- This skin closes the underside of the inner 1,110 mm of an unmanned aircraft's outer wing.
- The section is constant: NACA 4415 on a 370 mm chord, with a trailing edge 1.6 mm thick. The upper skin meets it at the chord plane, at nose and tail.
- At its inner end it butts dry against a root fitting, from which the outer wing comes off. At its outer end it butts against the skin of the wing tip, with glue between them.
- A 1.5 mm stiffening sheet lies against its inside from 40 to 363 mm ahead of the trailing edge. Spars and ribs stand on that sheet.
- It carries the wing's twist, and air loads up to 3 g.
- It lives outdoors in full sun.
- Needed: 20 a year, half for left wings and half for right. There is little money for tools.

Sun and a small tooling budget point to ASA sheet, vacuum formed and then routed to its outline. The stiffening sheet inside gives the skin its bending stiffness, so the ASA can be 0.4 mm thin. The piece then weighs about 0.18 kg.

The section doesn't change along the span, and I put no openings in this skin. It is therefore the same from either end, and one tool and one part serve both wings.

It is 1,109.8 mm long, which leaves 0.1 mm at each end: for glue at the wing tip, and as clearance at the root fitting, where no glue may go. Its long edges stop 0.09 mm below the chord plane, half the glue line to the upper skin. The shape is an open shallow trough, so it lifts off its tool without a split.

The part in CadQuery (millimetres):

```python
"""Wing lower skin."""

import math
import cadquery as cq

DOWN = -1
SKIN = 0.4
SEAM = 0.1                      # left free at each end
RIM_GAP = 0.09                  # half the glue line between two shells
EDGE = 0.8                      # half the trailing edge's thickness
CHORD = 370
CAMBER, THICKNESS = 0.04, 0.15  # NACA 4415
MID_SPAN = 1110


def steps(a, b, count):
    return [a + (b - a) * k / count for k in range(count + 1)]


def foil_z(u, side):
    half = 5 * THICKNESS * (0.2969 * u ** 0.5 - 0.126 * u - 0.3516 * u ** 2 + 0.2843 * u ** 3 - 0.1036 * u ** 4)
    mean = CAMBER * (1 - ((u - 0.4) / (0.4 if u < 0.4 else 0.6)) ** 2)
    return CHORD * (mean + side * half) + side * EDGE * u


def foil_slope(x, side):
    u = 1 - x / CHORD
    return math.atan2(foil_z(u, side) - foil_z(u + 1e-9, side), 1e-9 * CHORD)


def foil_points(side, inset, back):
    """One side of a section, from the leading edge to x = back."""
    points = []
    for t in steps(0, math.sqrt(1 - back / CHORD), 16):
        x = CHORD * (1 - t * t)
        slope = foil_slope(x, side)
        points.append((x + side * inset * math.sin(slope), foil_z(t * t, side) - side * inset * math.cos(slope)))
    return points


def panel_body(half_span, side, inset=0, skirt=1):
    """Half a section, carried on past the seam and closed at the skirt, extruded along the span."""
    points = foil_points(side, inset, inset)
    flare = skirt / 8
    return (
        cq.Workplane("XZ")
        .spline(points, parameters=list(range(len(points))))
        .lineTo(points[-1][0] - flare, -side * skirt)
        .lineTo(points[0][0] + flare, -side * skirt)
        .close()
        .extrude(half_span, both=True)
    )


half_span = MID_SPAN / 2 - SEAM

# everything above the glue line
above = (
    cq.Workplane("XY", origin=(CHORD / 2, 0, -RIM_GAP))
    .box(2 * CHORD, 2 * MID_SPAN, 300, centered=(True, True, False))
)

result = (
    panel_body(half_span, DOWN)
    .cut(above)
    .cut(panel_body(half_span + 2, DOWN, SKIN))
)
```
